We need the hollow gear that passes the motor's torque to the base reducer of a robot arm, 300 a year. Take z = 0 as 2 mm below the upper end of the reducer's input sleeve.

- **Sleeve:** 104 mm outside, 66 mm bore, six M5 threads on a 92 mm circle.
- **Motor pinion:** 32 teeth, module 1.5, 20°, axis 105 mm away, teeth from z = −1 to 17. Its peak torque is 19.9 N m.
- **Bearing:** 6815 (75 × 95 × 10 mm), from z = 20 to 30.
- **Fixed cable tube:** 63 mm outside, through the middle.
- **Housing:** 172 mm bore up to z = 18, where a ceiling begins outside a 95 mm bore.

The gear turns at up to 1,160 rpm in grease.

The centre distance fixes the teeth: 2 × 105 / 1.5 − 32 = 108. The tips are then 165 mm across, 3.5 mm clear of the housing all round.

At peak the teeth carry 19.9 / 0.024 = 830 N. On a 14 mm face that is about 90 MPa at the root. I use 16MnCr5, turned, hobbed, case-hardened and ground, so that the flanks last against the small pinion.

A 2 mm recess centres the gear on the sleeve. Six M5 hold it, and they are countersunk: only 4 mm lie between the gear's face and the ceiling, and a cap head is 5 mm high.

Above the teeth a 79 mm shoulder leads to the 75 mm bearing journal. The 66 mm bore matches the sleeve and clears the fixed tube by 1.5 mm, which leaves a 4.5 mm wall under the bearing.

The part in build123d (millimetres):

```python
"""J1 centre gear."""

import math
from functools import cache
from typing import NamedTuple
from build123d import *

STOCK = 3  # on machined faces of castings
LEAD = 0.5  # lead-in chamfers
DRILL_POINT = math.tan(math.radians(20))
PITCH = {3: 0.5, 4: 0.7, 5: 0.8, 6: 1, 8: 1.25, 10: 1.5, 12: 1.75, 16: 1.5, 58: 1}
CORE_DRILL = {3: 2.5, 4: 3.3, 5: 4.2, 6: 5, 8: 6.8, 10: 8.5, 12: 10.2, 16: 14.5, 58: 57}
CLEAR = {3: 3.4, 4: 4.5, 5: 5.5, 6: 6.6, 8: 9, 10: 11}
WAYS = {"+X": (1, 0, 0), "-X": (-1, 0, 0), "+Y": (0, 1, 0), "-Y": (0, -1, 0), "+Z": (0, 0, 1), "-Z": (0, 0, -1)}
CENTRE = (0, 0)


def plane(way, level):
    return {"X": Plane.YZ.offset(level), "Y": Plane.XZ.offset(-level), "Z": Plane.XY.offset(level)}[way[-1]]


def spot(way, level, about=CENTRE):
    return plane(way, level).from_local_coords(tuple(about))


def on(way, level, about=CENTRE, angle=0):
    """A place on a face: its z along way, its x turned by angle from the face's first coordinate."""
    toward = spot(way, 0, polar(1, angle))
    return Plane(spot(way, level, about), toward, WAYS[way]).location


def polar(r, angle, about=CENTRE):
    return about[0] + r * math.cos(math.radians(angle)), about[1] + r * math.sin(math.radians(angle))


def circle_of(count, d, start=0, about=CENTRE):
    return [polar(d / 2, start + 360 * k / count, about) for k in range(count)]


def corner_ways(corners):
    """Each corner with its size (radius or chamfer) and the unit ways to the corners before and after it."""
    points = [Vector(*c[:2]) for c in corners]
    for k, c in enumerate(corners):
        yield points[k], c[2] if len(c) > 2 else 0, (points[k - 1] - points[k]).normalized(), (points[(k + 1) % len(points)] - points[k]).normalized()


def outline(corners, at=Plane.XY):
    """A sketch from corners (u, v) or (u, v, radius)."""
    turns = []
    for point, r, back, ahead in corner_ways(corners):
        half = math.acos(max(-1, back.dot(ahead))) / 2
        run = r / math.tan(half)
        turns.append((point + back * run, point + (back + ahead).normalized() * (r / math.sin(half) - r) if r else None, point + ahead * run))
    edges = []
    for (start, middle, end), following in zip(turns, turns[1:] + turns[:1]):
        if middle is not None:
            edges.append(Edge.make_three_point_arc(start, middle, end))
        if (following[0] - end).length > 1e-6:
            edges.append(Edge.make_line(end, following[0]))
    return at * Face(Wire(edges))


def chamfered(profile):
    """A turned profile (r, z) or (r, z, chamfer), with its chamfers written out."""
    out = []
    for point, c, back, ahead in corner_ways(profile):
        out += [point + back * c, point + ahead * c] if c else [point]
    return [(p.X, p.Y) for p in out]


def half_section(profile):
    return outline(chamfered(profile), Plane.XZ)


def turned(profile, at=Location()):
    """A round body, to be added to a piece or cut from it."""
    return at * Solid.revolve(outline(profile, Plane.XZ), 360, Axis.Z)


class Flat(NamedTuple):
    """A milled face or pocket, reached from way: all within corners is taken away down to level, but for a round spigot (d, about)."""

    way: str
    level: float
    corners: list
    height: float = 8
    spigot: tuple = None

    def rooms(self):
        area = outline(self.corners, plane(self.way, self.level))
        if self.spigot:
            d, about = self.spigot
            area = area.make_holes([Wire.make_circle(d / 2, Plane(on(self.way, self.level, about)))])
        return [Solid.extrude(area, Vector(WAYS[self.way]) * self.height)]


class Bore(NamedTuple):
    """A stepped bore: steps of (d, depth from the mouth) or (d, depth, lead-in)."""

    way: str
    level: float
    about: tuple
    steps: list

    def rooms(self):
        profile, top = [(0, 0)], 0
        for d, depth, *lead in self.steps:
            profile += [(d / 2 + lead[0], -top), (d / 2, -top - lead[0])] if lead else [(d / 2, -top)]
            profile.append((d / 2, -depth))
            top = depth
        return [turned(profile + [(0, -top)], on(self.way, self.level, self.about))]


class Lead(NamedTuple):
    """The lead-in chamfer on the end of a milled spigot, or on the far end of a bore."""

    way: str
    level: float
    about: tuple
    d: float
    bore: bool = False

    def rooms(self):
        r, out = self.d / 2, -1 if self.bore else 1
        return [turned([(r - out * (LEAD + 0.1), 0.1), (r + out * 0.1, 0.1), (r + out * 0.1, -LEAD - 0.1)], on(self.way, self.level, self.about))]


class Holes(NamedTuple):
    """A pattern of holes. kind: drill, ream, tap (blind), nut (tapped through) or sunk (for countersunk screws of size d); seat: a counterbore (d, depth)."""

    way: str
    level: float
    spots: list
    d: float
    depth: float
    kind: str = "drill"
    seat: tuple = None

    def rooms(self):
        r = CLEAR[self.d] / 2 if self.kind == "sunk" else self.d / 2
        profile = [(0, 0), (r, 0), (r, -self.depth)]
        if self.seat:
            profile[:2] = [(0, STOCK), (self.seat[0] / 2, STOCK), (self.seat[0] / 2, -self.seat[1]), (r, -self.seat[1])]
        if self.kind == "sunk":
            profile[1:2] = [(1.12 * self.d, 0), (r, r - 1.12 * self.d)]
        if self.kind == "tap":
            core = CORE_DRILL[self.d] / 2
            profile += [(core, -self.depth), (core, -self.depth - 2 * PITCH[self.d])]
        if self.kind == "ream":
            profile += [(r - 0.1, -self.depth), (r - 0.1, -self.depth - 0.55)]
        point = 0 if self.kind in ("nut", "sunk") else profile[-1][0] * DRILL_POINT
        return [turned(profile + [(0, profile[-1][1] - point)], on(self.way, self.level, about)) for about in self.spots]


def machine(cuts):
    """Takes faces and pockets, then bores, then holes out of the piece that is being built."""
    for kinds in ((Flat,), (Bore, Lead), (Holes,)):
        if rooms := [room for cut in cuts if isinstance(cut, kinds) for room in cut.rooms()]:
            add(rooms, mode=Mode.SUBTRACT)


class Gear(NamedTuple):
    """Involute spur teeth from z = start to end, with a gap on +x."""

    module: float
    teeth: int
    start: float
    end: float

    @property
    def tip(self):
        return self.module * (self.teeth + 2) / 2

    @property
    def backlash(self):
        return 0.05 * self.module

    def cut(self):
        m, pressure = self.module, math.radians(20)
        pitch = m * self.teeth / 2
        base, root = pitch * math.cos(pressure), pitch - 1.25 * m
        involute = lambda r: math.tan(a := math.acos(min(1, base / r))) - a
        half_gap = lambda r: math.degrees((math.pi * m / 2 + self.backlash) / 2 / pitch + involute(r) - involute(pitch))
        foot = root + 0.4 * m
        radii = [foot + (self.tip + 0.2 - foot) * k / 4 for k in range(5)]
        flanks = [Edge.make_spline([Vector(*polar(r, side * half_gap(r))) for r in radii]) for side in (1, -1)]
        gap = Face(Wire([*flanks, Edge.make_three_point_arc(flanks[0] @ 0, (root, 0), flanks[1] @ 0), Edge.make_line(flanks[0] @ 1, flanks[1] @ 1)]))
        extrude([Pos(Z=self.start) * Rot(Z=360 * k / self.teeth) * gap for k in range(self.teeth)], self.end - self.start, (0, 0, 1), mode=Mode.SUBTRACT)


J1_WHEEL_TEETH = Gear(1.5, 108, 0, 14)
J1_SLEEVE, J1_SLEEVE_BOLTS, J1_WHEEL_BORE, J1_WHEEL_JOURNAL = 104, circle_of(6, 92, 30), 66, 75
J1_WHEEL = [(J1_WHEEL_BORE / 2, 2), (J1_SLEEVE / 2, 2), (J1_SLEEVE / 2, 0, LEAD), (J1_WHEEL_TEETH.tip, 0, 0.3), (J1_WHEEL_TEETH.tip, 14, 0.3), (39.5, 14), (39.5, 20), (J1_WHEEL_JOURNAL / 2, 20), (J1_WHEEL_JOURNAL / 2, 30, LEAD), (J1_WHEEL_BORE / 2, 30, LEAD)]
J1_WHEEL_CUTS = [Holes("+Z", 14, J1_SLEEVE_BOLTS, 5, 12, "sunk")]


@cache
def make_j1_centre_gear():
    with BuildPart() as gear:
        revolve(half_section(J1_WHEEL), Axis.Z)
        machine(J1_WHEEL_CUTS)
        J1_WHEEL_TEETH.cut()
    return gear.part


result = make_j1_centre_gear()
```
